Seal inside a robot's dust bin, between its front wall and the parts behind the air outlet. Without it, dust would pass round the filter. Heights are above the floor, widths centred.

- Front wall: upright inner face with an air opening 70 mm wide, z 50 to 56.
- Filter frame: 102 mm wide, z 35.5 to 55.5 at its front, cut out in front of the opening. Its front is 1.2 mm behind the wall at z 44 and 1.4 mm at the top. For cleaning, its rear is lifted and it is drawn out to the rear, from under the lid hinge.
- Lid hinge: a round bar, 4.2 mm across and 155.8 mm long, axis at z 57.8. Its front is 1.3 mm behind the wall, and it turns whenever the lid opens.
- Suction up to 2,000 Pa.
- Fine dust; the seal stays in the bin when it is emptied.
- 60,000 a year.

Two different parts press on the same wall, so one gasket serves both and leaves no joint between them. It is die cut from 2 mm foam sheet, which the gaps of 1.2 to 1.4 mm squeeze by about a third. Adhesive tape on its back holds it to the wall when the frame is out.

The shape is a broad T. The upper bar is 155.8 mm long, like the hinge, and reaches from z 54.5 to 59.4. The hinge bar is round, so it keeps the same squeeze while the lid turns.

The lower part is only 84 mm wide. It leaves 7 mm of foam beside the opening and 6 mm below it, and all of that lies against the filter frame. The window matches the opening, so no foam hangs into the air. The frame is drawn out to the rear, away from the foam, so it does not scrape up over the foam's edges.

The part in CadQuery (millimetres):

```python
"""Outlet gasket. Inside the bin's front wall: the filter frame and the lid's hinge bar press on it.

It is drawn lying flat: y is the height above the floor, and z runs from the wall into the bin.
"""

import cadquery as cq

BIN_SIDE = ((79.9, 62.6), (91.1, 130))
BIN_WALL = 2.2
OUTLET = (70, 50, 56)
LID_Y = 68.5
LID_Z = 57.8
BARREL = 4.2


def paired(half):
    """The corners of one half, followed by those of the half mirrored in x."""
    return [*half, *[(-c[0], *c[1:]) for c in reversed(half)]]


def bin_side(y, inset=0):
    (x0, y0), (x1, y1) = BIN_SIDE
    return x0 + (x1 - x0) * (y - y0) / (y1 - y0) - inset


LID_EDGE = bin_side(LID_Y - BARREL / 2, BIN_WALL + 0.45)

w, z0, z1 = OUTLET
outer = (
    cq.Workplane("XY")
    .polyline(paired([(w / 2 + 7, z0 - 6), (w / 2 + 7, z1 - 1.5), (LID_EDGE, z1 - 1.5), (LID_EDGE, LID_Z + 1.6)]))
    .close()
    .extrude(2)
    .edges("|Z")
    .filter(lambda e: abs(e.Center().x) < w / 2 + 8)
    .fillet(1.5)
)
opening = (
    cq.Workplane("XY")
    .center(0, (z0 + z1) / 2)
    .rect(w, z1 - z0)
    .extrude(2)
    .edges("|Z")
    .fillet(1.5)
)

result = outer.cut(opening)
```
